- One side wall for the stack of cards in a friction feeder. The operator loads cards over this side, so it must not rise above its holder.
- Datum: the gate's axis, with heights from the top of the feed belts.
- Holder: an upright block from 43 to 213 high, reaching from 45 ahead of the gate to level with it. The guide lies on its inner face, on M4 threads 9 ahead of the gate at heights 65 and 195.
- Stack: its front edge stands 23 behind the gate. The sides need guiding for at least 80 behind that, down to near the belts but clear of them.
- A hand may push the free end sideways with 20 N.
- Cards slide down it all day.
- 30 a year.

This is a flat wall fixed at one end. I cut it by laser from 3 mm stainless 304, whose bare face stays smooth under sliding card.

It runs from 19 mm ahead of the gate to 115 mm behind, which covers 92 mm of the stack's side. The lower edge is 5 mm above the belts and the top is level with the holder at 213 mm, so a hand can pass over it. Ahead of the stack no side guiding is needed, and the lower edge slopes up there to the foot of the holder.

A 20 N push at the far end acts 115 mm from the holder: 2,300 N mm on a section about 187 mm high and 3 mm thick. That is 8 MPa, and the end moves by little more than 0.1 mm. No stiffening flange is needed. Two 4.5 mm holes take the screws, and all corners are rounded to 3 mm.

CAD program (build123d, mm):

```python
"""Low side guide. y runs back from the gate's axis; z = 0 lies 65 below the top of the feed belts."""

from math import radians, tan
from build123d import *

LEFT, RIGHT, FRONT, BACK, DOWN, UP = (Vector(v) for v in ((-1, 0, 0), (1, 0, 0), (0, -1, 0), (0, 1, 0), (0, 0, -1), (0, 0, 1)))
SIDES = (-1, 1)
CLEAR = {3: 3.4, 4: 4.5, 5: 5.5, 6: 6.6, 8: 9, 10: 11, 12: 13}  # ISO 273 clearance holes
HOLDER = (16, (-45, 0), (108, 278))
GUIDE_SCREWS = [(-9, 130), (-9, 260)]
GUIDE_THICK = 3
GUIDE_Y = (-19, 24, 115)
GUIDE_BOTTOM = 70


def boss(d, points, way, length, mode=Mode.ADD):
    with Locations(*[Plane(p, z_dir=way) for p in points]):
        Cylinder(d / 2, length, align=(Align.CENTER, Align.CENTER, Align.MIN), mode=mode)


def drill(d, points, way, depth):
    """Holes; one of a thread's nominal size is tapped."""
    boss(d, points, way, depth, Mode.SUBTRACT)


def outline(points, radius=0, plane=Plane.XY):
    with BuildSketch(plane) as sketch:
        with BuildLine():
            Polyline(*points, close=True)
        make_face()
        if radius:
            fillet(sketch.vertices(), radius)
    return sketch.sketch


def folded(path, thick, plane=Plane.XY, radius=None):
    """The section of a sheet or bar bent along its middle line; radius is the inner one."""
    middle = (radius or (thick if thick < 3 else 1.5 * thick)) + thick / 2
    path = [Vector(p) for p in path]
    ways = [(b - a).normalized() for a, b in zip(path, path[1:])]
    with BuildSketch(plane) as sketch:
        with BuildLine():
            for side in SIDES:
                across = [UP.cross(way) * side * thick / 2 for way in ways]
                last = path[0] + across[0]
                for k, corner in enumerate(path[1:-1]):
                    turn = radians(ways[k].get_angle(ways[k + 1]))
                    start, end = corner - ways[k] * middle * tan(turn / 2) + across[k], corner + ways[k + 1] * middle * tan(turn / 2) + across[k + 1]
                    Line(last, start)
                    TangentArc(start, end, tangent=ways[k])
                    last = end
                Line(last, path[-1] + across[-1])
            for end, way in ((path[0], ways[0]), (path[-1], ways[-1])):
                Line(end - UP.cross(way) * thick / 2, end + UP.cross(way) * thick / 2)
        make_face()
    return sketch.sketch


def across(points, x):
    """Points given as (y, z), in the plane at that x."""
    return [(x, y, z) for y, z in points]


top = HOLDER[2][1]
flange = 0

front, knee, back = GUIDE_Y
shoulder = HOLDER[2][1]
upper = [(back, top), (knee, top), (knee, shoulder)] if top > shoulder else [(back, top)]
with BuildPart() as part:
    extrude(outline([(front, HOLDER[2][0]), (knee, GUIDE_BOTTOM), (back, GUIDE_BOTTOM), *upper, (front, shoulder)], 3, Plane.YZ), GUIDE_THICK / 2,
            both=True)
    if flange:
        extrude(folded([(0, knee + 10), (0, knee - 1.5 * GUIDE_THICK), (flange, knee - 1.5 * GUIDE_THICK)], GUIDE_THICK,
                Plane.XY.offset(shoulder + 12), GUIDE_THICK), top - shoulder - 18)
    drill(CLEAR[4], across(GUIDE_SCREWS, -GUIDE_THICK), RIGHT, 2 * GUIDE_THICK)

result = part.part
```
